This fork carries a drone's camera between its tilt bearings and is turned in roll from behind. Datum: where the axes cross; x back along the roll axis, y along the tilt axis, mm.
- Camera: 25.4 wide at its pivots; its rear sweeps a 13 radius about y.
- Left: tilt motor, 12.4 across, 6.2 long, from y -18.9 inward; its outer flange is 14.2 x 1 with a flat 6.5 from centre.
- Right: ball bearing, 7 across, 2.5 wide, with an 8.2 x 0.6 flange seated at y 15.3.
- Rear: the roll motor's face at x 24.6, with a 5.6 spigot, 1.4 long, flat 2.3 from centre.
- Tilt ends at 95 degrees down and 65 up, on a 2 mm peg on the camera's right side, 6.4 from the axis, reaching y 14.3; at mid-travel it lies at x -6.4, z 0. Roll ends on a fixed lug above the rear.
- Harnesses run to both sides; their plugs need 2.8.
- Motors push up to 6 mN m.
- As light as possible; 150,000 a year.

Weight here is weight that the roll motor must steady, and 6 mN m is a small load. Injection-moulded nylon with 30% glass is stiff enough, at half the density of aluminium.

Each arm begins as a drum 16.6 mm across and 5.6 mm deep. The left drum takes the tilt motor, keyed by its flange's flat; the right one takes the bearing. A step in the right drum gives the camera's peg its two ends of travel.

From the drums the arms narrow by 10.2 degrees on each edge to a bow that joins them behind the camera. The bow tapers as well. The mould opens along the roll axis and parts on these edges, so they must lean for its halves to shut cleanly. A keyed hole in the bow takes the roll motor's spigot.

The bow's thick corners are cored out from below. Each arm has an outer channel for its harness, 4.4 mm deep and reached through a 3.2 mm hole that passes the plug lengthwise.

The model, in FreeCAD:

```python
"""Yoke."""

import math
import FreeCAD as App
import Part
from FreeCAD import Vector

BEARING = (4, 7, 2.5, 8.2, 0.6)
GIMBAL_MOTOR_D, GIMBAL_MOTOR_L, GIMBAL_FLANGE, GIMBAL_FLAT = 12.4, 6.2, (14.2, 1), 6.5
SPIGOT_D, SPIGOT_FLAT, SPIGOT_L = 5.6, 2.3, 1.4
DRUM_D, DRUM_L = 16.6, 5.6
CAMERA_SIDE = 12.7
YOKE_HUB = 24.6
YOKE_LEAN = 9.5  # degrees round the drum, from its top and bottom to where the arm's edges begin
YOKE_IN = CAMERA_SIDE + GIMBAL_MOTOR_L - DRUM_L
YOKE_OUT = CAMERA_SIDE + GIMBAL_MOTOR_L
CABLE_WAY = 3
YOKE_LEAD_X = 11.2
TILT_STOPS = (-95, 65)
TILT_PEG = (6.4, 2, 1)
YOKE_BOW = [(10, 5.8), (26, 4.4)]  # along the roll axis, half height


def sin(degrees):
    return math.sin(math.radians(degrees))


def cos(degrees):
    return math.cos(math.radians(degrees))


def tan(degrees):
    return math.tan(math.radians(degrees))


def frame(origin, x_dir, z_dir):
    """The placement with this origin and these x and z directions."""
    x, z = Vector(*x_dir).normalize(), Vector(*z_dir).normalize()
    return App.Placement(Vector(*origin), App.Rotation(x, z.cross(x), z, "ZXY"))


def placed(placement, shape):
    return shape.transformed(placement.toMatrix())


def post(x, y, z0, z1, d, draft):
    """A round boss or core that grows from z0 to z1, where it is d across."""
    height = abs(z1 - z0)
    if draft:
        solid = Part.makeCone(d / 2 + height * tan(draft), d / 2, height)
    else:
        solid = Part.makeCylinder(d / 2, height)
    return placed(frame((x, y, z0), (0.6, 0.8, 0), (0, 0, z1 - z0)), solid)


def hole(x, y, z0, z1, d):
    return post(x, y, z0, z1, d, 0)


def block(x0, x1, y0, y1, z0, z1):
    return Part.makeBox(abs(x1 - x0), abs(y1 - y0), abs(z1 - z0), Vector(min(x0, x1), min(y0, y1), min(z0, z1)))


def rib(x0, x1, y0, y1, z0, z1, draft, r):
    """A drafted block that grows from z0 to z1, where it has the sizes given; r rounds its upright edges."""
    (x0, x1), (y0, y1) = sorted((x0, x1)), sorted((y0, y1))
    grow = abs(z1 - z0) * tan(draft)
    return Part.makeLoft([rounded_box(x0 - g, x1 + g, y0 - g, y1 + g, z, r + g) for g, z in ((grow, z0), (0, z1))], True, True)


def rounded_box(x0, x1, y0, y1, z, r):
    centres = [(x1 - r, y1 - r), (x0 + r, y1 - r), (x0 + r, y0 + r), (x1 - r, y0 + r)]
    arcs = [
        [Vector(x + r * cos(90 * k + a), y + r * sin(90 * k + a), z) for a in (0, 45, 90)]
        for k, (x, y) in enumerate(centres)
    ]
    edges = []
    for arc, after in zip(arcs, arcs[1:] + arcs[:1]):
        edges.append(Part.Arc(*arc).toShape())
        edges.append(Part.makeLine(arc[2], after[0]))
    return Part.Wire(edges)


def softened(points, reach):
    """A closed outline through these corners, each blended over about its reach (0 leaves it sharp)."""
    points = [Vector(*p) for p in points]
    reach = reach if isinstance(reach, list) else [reach] * len(points)

    def toward(k, step):
        way = points[(k + step) % len(points)] - points[k]
        return points[k] + way * (0.48 * reach[k] / math.hypot(reach[k], 0.48 * way.Length))

    edges = []
    for k, corner in enumerate(points):
        if reach[k]:
            curve = Part.BezierCurve()
            curve.setPoles([toward(k, -1), corner, toward(k, 1)])
            edges.append(curve.toShape())
        edges.append(Part.makeLine(toward(k, 1), toward((k + 1) % len(points), -1)))
    return Part.Wire(edges)


def grown(points, by):
    """A convex outline's corners, with every side moved outward."""
    turn = math.copysign(1, sum(a[0] * b[1] - b[0] * a[1] for a, b in zip(points, points[1:] + points[:1])))
    out = []
    for before, corner, after in zip(points[-1:] + points, points, points[1:] + points[:1]):
        n1, n2 = (Vector(b[1] - a[1], a[0] - b[0], 0).normalize() * turn for a, b in ((before, corner), (corner, after)))
        move = (n1 + n2) * (by / (1 + n1.dot(n2)))
        out.append((corner[0] + move.x, corner[1] + move.y))
    return out


def prism(axis, points, start, end, reach=0):
    """An outline drawn on the two other axes, in their order, and run along this one."""
    k = "XYZ".index(axis)
    spots = [(*p[:k], start, *p[k:]) for p in points]
    return Part.Face(softened(spots, reach)).extrude(Vector(*((end - start) * (i == k) for i in range(3))))


def both(solid):
    return [solid, solid.mirror(Vector(0, 0, 0), Vector(0, 1, 0))]


def both_turned(solid):
    """For a shape that is the same above and below: itself, and its twin in the other arm."""
    return [solid, solid.rotated(Vector(0, 0, 0), Vector(1, 0, 0), 180)]


def sector(r0, r1, start, end, z0, z1):
    corners = [(r0, z0), (r0, z1), (r1, z1), (r1, z0), (r0, z0)]
    section = Part.Face(Part.makePolygon([Vector(r, 0, z) for r, z in corners]))
    solid = section.revolve(Vector(0, 0, 0), Vector(0, 0, 1), end - start)
    return solid.rotated(Vector(0, 0, 0), Vector(0, 0, 1), start)


def d_shape(d, flat, z0, z1):
    return hole(0, 0, z0, z1, d).cut(block(flat, d, -d, d, z0 - 20, z0 + 20))


def motor_seat(length=DRUM_L):
    """The room for a gimbal motor, which goes in along z and is keyed by its flange's flat."""
    flange = d_shape(GIMBAL_FLANGE[0] + 0.1, GIMBAL_FLAT + 0.05, -1, GIMBAL_FLANGE[1])
    return flange.fuse(post(0, 0, 0.5, length + 0.2, GIMBAL_MOTOR_D + 0.3, 2))


def spigot_hole():
    """The keyed hole for a gimbal motor's output, in the motor's coordinates."""
    return d_shape(SPIGOT_D + 0.06, SPIGOT_FLAT + 0.03, GIMBAL_MOTOR_L - 0.5, GIMBAL_MOTOR_L + 2.4)


XZ = frame((0, 0, 0), (1, 0, 0), (0, -1, 0))
TILT_MOTOR = frame((0, -YOKE_OUT, 0), (-1, 0, 0), (0, 1, 0))  # about the camera's centre
ROLL_MOTOR = frame((YOKE_HUB + GIMBAL_MOTOR_L, 0, 0), (0, 0, -1), (-1, 0, 0))  # in the yoke's coordinates
IDLER = frame((0, YOKE_IN + 2, 0), (1, 0, 0), (0, 1, 0))  # the face that the tilt bearing's flange lies on


def tilt_relief():
    """The peg runs in this step of the right drum, and stops on its two ends."""
    r, d, depth = TILT_PEG
    half = (TILT_STOPS[1] - TILT_STOPS[0]) / 2 + math.degrees(math.asin(d / 2 / r))
    return placed(IDLER, sector(r - d / 2 - 0.3, DRUM_D, 180 - half, 180 + half, -3, YOKE_IN + depth + 0.2 - IDLER.Base.y))


def yoke_side(by, y0, y1):
    """A drum with its arm, seen along the tilt axis."""
    r, end, half = DRUM_D / 2 + by, 14.6 + by, 5.8 + by
    upper = Vector(r * sin(YOKE_LEAN), y0, r * cos(YOKE_LEAN))
    lower = Vector(r * sin(YOKE_LEAN), y0, -r * cos(YOKE_LEAN))
    drum = Part.Arc(upper, Vector(-r, y0, 0), lower).toShape()
    arm = Part.makePolygon([lower, Vector(end, y0, -half), Vector(end, y0, half), upper])
    side = Part.Face(Part.Wire([drum, *arm.Edges])).extrude(Vector(0, y1 - y0, 0))
    corners = [
        e for e in side.Edges
        if e.CenterOfMass.x > end - 0.01 and abs(e.CenterOfMass.y - (y0 + y1) / 2) < 0.01
    ]
    return side.makeFillet(2.5 + by, corners)


def yoke_gap():
    return prism("Z", [(-10, -YOKE_IN - 0.3), (18, 0.4 - YOKE_IN), (18, YOKE_IN - 0.4), (-10, YOKE_IN + 0.3)], -12, 12)


def yoke_bow():
    """The bow that joins both arms to the roll motor, seen from above."""
    outer = [(12, YOKE_OUT - 0.1), (16.4, YOKE_OUT - 0.4), (YOKE_HUB, 7.3)]
    inner = [(YOKE_HUB - SPIGOT_L, 6.6), (17.5, YOKE_IN - 0.5), (12, YOKE_IN - 0.3)]
    plan = [*outer, *((x, -y) for x, y in outer[::-1]), *((x, -y) for x, y in inner[::-1]), *inner]
    return prism("Z", plan, -12, 12, [0, 3, 2, 2, 3, 0, 0, 2, 1.5, 1.5, 2, 0])


def yoke_pocket():
    """The cable's channel in each arm, and its notch into the drum."""
    channel = rib(DRUM_D / 2 + 0.2, 13.4, -4.6, 4.6, YOKE_OUT + 1, YOKE_IN + 1.2, 3, 1.2)
    return placed(XZ, channel.fuse(block(5.6, 9.6, -1.5, 1.5, YOKE_OUT + 1, YOKE_OUT - 2)))


def yoke_hollow(z0=-7):
    """Cores out each corner of the bow from below."""
    corners = [(14.7, -YOKE_IN - 0.7), (18.5, -YOKE_IN - 0.5), (15.9, 1.5 - YOKE_OUT), (14.7, 1.4 - YOKE_OUT)]
    return Part.makeLoft([softened([(x, y, z) for x, y in grown(corners, -z * tan(0.6))], 1) for z in (z0, 3.8)], True, True)


def yoke_lead_way():
    return placed(XZ, hole(YOKE_LEAD_X, 0, YOKE_IN + 3, YOKE_IN - 1, CABLE_WAY + 0.2))


def idler_seat():
    seat = post(0, 0, 5, 0, 14.2, 1).multiFuse([
        hole(0, 0, 1, -2.4, BEARING[1] + 0.05),
        sector(BEARING[3] / 2 + 0.5, 7, -85, 85, -0.9, 1),
    ])
    return placed(IDLER, seat)


yoke = yoke_side(0, YOKE_IN - 1, YOKE_OUT).fuse(yoke_side(0, -YOKE_OUT, 1 - YOKE_IN))
yoke = yoke.cut(yoke_gap())
bow = yoke_bow().common(prism("Y", [*YOKE_BOW, *((x, -z) for x, z in YOKE_BOW[::-1])], -25, 25))
yoke = yoke.fuse(bow).removeSplitter()
yoke = yoke.cut([placed(TILT_MOTOR, motor_seat(DRUM_L + 0.5)), placed(ROLL_MOTOR, spigot_hole())])
yoke = yoke.cut([idler_seat(), tilt_relief()])
yoke = yoke.cut([*both_turned(yoke_pocket()), *both(yoke_hollow())])
yoke = yoke.cut(both_turned(yoke_lead_way()))

result = yoke.removeSplitter()
Part.show(result)
```
